- Job: the upper half of the hinge on which a drone's rear left arm folds. 30,000 a year.
- Datum: hinge axis at the arm's underside; x outboard, y rearward, z up; angles anticlockwise from +x.
- Body: a shelf at z 0 with a 4.3 mm socket, 0.7 deep, and a 2.2 mm screw from below. Two bosses at z 11.2 take 1.7 mm screws at (−9, −6.4) and (−11.4, 6.7). A wire gap in the wall spans y −0.5 to 4.5 at x −11 to −7.7.
- Arm: 11 high, bore 4.4 below and 8.5 at the top. When open, its stop slot runs from 158° to 311°, outward from radius 5.2, floor at z 8.1. It folds 108° clockwise.
- In the bore a sprung cam (24 to 31 N), face at z 9.4, turns with the arm. Its two lobes, 1 high, stand at 105.5° and 285.5° when open. They must press the arm onto both stops.
- Loads: 16 N at 76.5 mm, downward or against a stop.
- A cover above leaves z 13.3 over the axis, 12.4 at x 2.8.

The arm turns on this part, and the cam rubs on it, so it is moulded in nylon (PA6). Plate, post, notches and stop come in one piece.

The post is 4.2 mm at the foot and stands in the shelf's socket; the screw from below pulls it down. Held at both ends, it takes the arm's 1.22 N·m as a couple. Above it, an 8.25 mm spigot fills the bore and carries two notches for the lobes. They lie 9° past each stop, so the cam rests on a ramp and keeps pushing.

A 45° peg centred at 180.5° makes both stops: 153° of slot less 45° leaves 108°. A hand's 16 N puts about 180 N on it. Its section is 14.8 mm², so the shear is 12 MPa.

The plate is 1.4 mm thick, bevelled outboard under the sloping cover. A small key drops into the wire gap and shuts the wires in.

The part in build123d (millimetres):

```python
"""Left hinge plate. It closes the rear hinge, so that the arm is screwed fast and tried before the cover above goes on.

Drawn from the drone's own origin: the brief's datum lies at (30, 42, 46.3) here, and the axes point the same way.
"""

import math
from build123d import *

DRAFT = 0.8
LEAST_DRAFT = 0.55
SMALL, SHELL, HINGE = 1.4, 1.7, 2.2  # thread-forming screws
PILOT = {SMALL: 1.1, SHELL: 1.35, HINGE: 1.75}
CLEAR = {SMALL: 1.6, SHELL: 1.9, HINGE: 2.4}
LEAD_IN = 0.3
RIM = 57.5
SHELF = 46.3
WIRE_GAP = (41.5, 46.5)
FRONT = dict(pivot=(32.5, -26), angle=-37.5, length=82.5, z=27.3, fold=121, knuckle=7.6, peg=270, past=2, foot=0)
REAR = dict(pivot=(30, 42), angle=25.5, length=76.5, z=SHELF, fold=108, knuckle=8.3, peg=205, past=0, foot=0.7)
ARM_H = 11
POST_D = 4.4
SPIGOT_D = 8.25
CAM_Z = 7.4
CAM_T = 2
LOBE_H = 1
LOBE_AT, LOBE_TOP, LOBE_RAMP = 100, 26, 31  # degrees; the ramps rise at 30 degrees
DETENT_LEAD = 9  # each notch lies this far past its stop, so the cam stays on its ramp and holds the arm there without play
CAM_LIFT = LOBE_H * DETENT_LEAD / LOBE_RAMP
PEG_IN, PEG_ARC, PEG_DEEP = 5.35, 45, 2.7
PLATE_PLAN = [(19, 33.6), (22.6, 33.6), (31, 37.6), (32.8, 39.6), (32.8, 44.4), (31, 46.4), (21.5, 50.8), (16.6, 50.8), (16.6, 47), (19, 45)]
PLATE_T, PLATE_SCREWS = 1.4, [(21, 35.6), (18.6, 48.7)]


def tan(degrees):
    return math.tan(math.radians(degrees))


def polar(r, degrees):
    return (r * math.cos(math.radians(degrees)), r * math.sin(math.radians(degrees)))


def rect(a0, a1, b0, b1):
    return [(a0, b0), (a1, b0), (a1, b1), (a0, b1)]


def spot(point, level, axis):
    """A sketch point in space: sketches across x are (y, z), across y (x, z), across z (x, y)."""
    a, b = point
    return Vector({"x": (level, a, b), "y": (a, level, b), "z": (a, b, level)}[axis])


def inset(points, by):
    """The outline with each side moved inward."""
    ring = [Vector(*p) for p in points]
    way = math.copysign(1, sum(a.cross(b).Z for a, b in zip(ring, ring[1:] + ring[:1])))
    normals = [Vector(0, 0, way).cross((b - a).normalized()) for a, b in zip(ring, ring[1:] + ring[:1])]
    return [tuple(p + (m + n) * (by / (1 + m.dot(n))))[:2] for p, m, n in zip(ring, normals[-1:] + normals, normals)]


def ruled(levels, axis="z"):
    """A straight loft through (level, outline) rows, whose flat sides are true planes."""
    rings = [[spot(p, level, axis) for p in points] for level, points in levels]
    faces = [Face(Wire.make_polygon(ring)) for ring in (rings[0], rings[-1])]
    for low, high in zip(rings, rings[1:]):
        for a, b, c, d in zip(low, low[1:] + low[:1], high[1:] + high[:1], high):
            flat = abs((b - a).cross(d - a).normalized().dot(c - a)) < 1e-8
            faces.append(Face(Wire.make_polygon([a, b, c, d])) if flat else Face.make_surface_from_curves(Edge.make_line(a, b), Edge.make_line(d, c)))
    return Solid(Shell(faces)).fix()


def prism(points, start, end, draft=DRAFT, axis="z"):
    """The outline at start, narrowing by the draft toward end."""
    return ruled([(start, points), (end, inset(points, abs(end - start) * tan(draft)))], axis)


def cone(at, d, start, end, draft=DRAFT, axis="z"):
    """Diameter d at start, narrowing by the draft toward end."""
    a, b = spot(at, start, axis), spot(at, end, axis)
    plane, h = Plane(a, z_dir=b - a), abs(end - start)
    return Solid.make_cone(d / 2, d / 2 - h * tan(draft), h, plane) if draft else Solid.make_cylinder(d / 2, h, plane)


def pad(points, start, end, draft=DRAFT, axis="z"):
    add(prism(points, start, end, draft, axis))


def pocket(points, start, end, draft=DRAFT, axis="z"):
    add(prism(points, start, end, draft, axis), mode=Mode.SUBTRACT)


def holes(spots, d, start, end, draft=0, axis="z"):
    add([cone(at, d, start, end, draft, axis) for at in spots], mode=Mode.SUBTRACT)


def pilots(spots, screw, start, end, axis="z"):
    """Cored holes for thread-forming screws."""
    holes(spots, PILOT[screw] + abs(end - start) * tan(LEAST_DRAFT), start, end, LEAST_DRAFT, axis)


def sector(r0, r1, a0, a1, z0, z1, at=(0, 0)):
    """Part of a ring about z, from angle a0 to a1."""
    side = Face(Wire.make_polygon([(r0, 0, z0), (r1, 0, z0), (r1, 0, z1), (r0, 0, z1)]))
    return Pos(*at) * Rot(0, 0, a0) * Solid.revolve(side, a1 - a0, Axis.Z)


def turned(profile, at=(0, 0)):
    """An (r, z) outline revolved about z."""
    return Pos(*at) * Solid.revolve(Face(Wire.make_polygon([(r, 0, z) for r, z in profile])), 360, Axis.Z)


def peg_span(arm):
    return arm["peg"] - PEG_ARC / 2, arm["peg"] + PEG_ARC / 2


def hinge_post(arm, top):
    """What hangs from the plate over a knuckle, in the arm's own frame: spigot with the cam's notches, post and stop peg."""
    face, foot, r = CAM_Z + CAM_T + CAM_LIFT, -arm["foot"], POST_D / 2 - 0.1
    with BuildPart() as post:
        add(turned([(0, face), (SPIGOT_D / 2 - 0.2, face), (SPIGOT_D / 2, face + 0.2), (SPIGOT_D / 2, top), (0, top)]))
        add(lobes(face, LOBE_AT + arm["fold"] + DETENT_LEAD - 180, LOBE_AT - DETENT_LEAD), mode=Mode.SUBTRACT)
        add(turned([(0, foot), (r - LEAD_IN, foot), (r, foot + LEAD_IN), (r + 0.11, ARM_H), (0, ARM_H)]))
        pilots([(0, 0)], HINGE, foot, 9.5)
        add(sector(PEG_IN, arm["knuckle"] - 0.15, *peg_span(arm), ARM_H - PEG_DEEP, top))
        add(sector(SPIGOT_D / 2 - 0.5, PEG_IN + 0.5, *peg_span(arm), ARM_H + 0.2, top))
    return post.part


def lobes(z, first=0, last=0):
    """A detent cam's two lobes with their radial ramps; or the notches that they leave when turned from the first angle to the last."""
    def level(half):
        return [polar(1.5, first - half), polar(7, first - half), polar(7, (first + last) / 2), polar(7, last + half), polar(1.5, last + half)]

    lobe = ruled([(z, level(LOBE_TOP / 2 + LOBE_RAMP)), (z + LOBE_H, level(LOBE_TOP / 2))])
    return [lobe, Rot(0, 0, 180) * lobe]


def hand(arm, side):
    """1 where the arm folds anticlockwise seen from above."""
    return side if arm is FRONT else -side


def root(arm, side):
    """An arm's own frame: its origin on the hinge axis at the underside, x toward the rotor."""
    x, y = arm["pivot"]
    return Location((side * x, y, arm["z"]), (0, 0, arm["angle"] if side > 0 else 180 - arm["angle"]))


def handed(shape, arm, side):
    return root(arm, side) * (shape if hand(arm, side) > 0 else shape.mirror(Plane.XZ))


with BuildPart() as plate:
    pad(PLATE_PLAN, RIM, RIM + PLATE_T, 2)
    pocket([(29.6, RIM + PLATE_T), (35, RIM + 0.3), (35, RIM + 2), (29.6, RIM + 2)], 30, 55, 0, "y")  # a bevel under the cover's slope
    add(handed(hinge_post(REAR, RIM + 0.4 - SHELF), REAR, 1))
    pad(rect(20.1, 21.2, WIRE_GAP[0] + 0.1, WIRE_GAP[1] - 0.1), RIM + 0.1, RIM - 2, 3)  # a key, which also shuts the wires in
    holes(PLATE_SCREWS, CLEAR[SHELL], RIM, RIM + PLATE_T)

result = plate.part
```
